A robot's motor plate has two windows, each 20 × 112 mm, through which a fitter leads a drive belt onto its pulley and plucks it to judge its tension. Each window needs a removable cover against dust and splashes. The plate has two M5 threads on the window's long centre line, 80 mm either side of its middle. A motor's flange stands 18 mm to one side of that line and a step in the plate 17 mm to the other; lengthwise the plate ends 100 mm from the middle. The cover carries no load. With two on each robot, 3,000 a year are needed.

Nothing loads the cover, so a flat piece of 2 mm DC01 sheet, laser-cut and painted, is enough. It needs no bend.

Its width is set by the neighbours. At 32 mm it overlaps the window by 6 mm on each side, and still clears the step by 1 mm and the motor by 2. Its length of 176 mm leaves 8 mm beyond each screw's centre and stays 12 mm inside the plate's edge. The two 5.5 mm holes give the M5 screws some play, and the corners are rounded to 6 mm. The outline is symmetrical, so either cover fits either window, whichever way round it is held.

CAD program (FreeCAD, mm):

```python
"""Belt cover."""

import FreeCAD as App
import Part
from FreeCAD import Vector

CLEAR = {3: 3.4, 4: 4.5, 5: 5.5, 6: 6.6, 8: 9, 10: 11, 12: 13.5, 16: 17.5, 24: 26}

BELT_COVER, BELT_COVER_T, BELT_COVER_SPOTS = (32, 176, 6), 2, [(0, 80), (0, -80)]

a, b, radius = BELT_COVER
cover = Part.makeBox(a, b, BELT_COVER_T, Vector(-a / 2, -b / 2, 0))
corners = [e for e in cover.Edges if abs(e.BoundBox.ZLength - BELT_COVER_T) < 0.01]
cover = cover.makeFillet(radius, corners)

for x, y in BELT_COVER_SPOTS:
    cover = cover.cut(Part.makeCylinder(CLEAR[5] / 2, BELT_COVER_T + 2, Vector(x, y, -1)))

result = cover
Part.show(result)
```
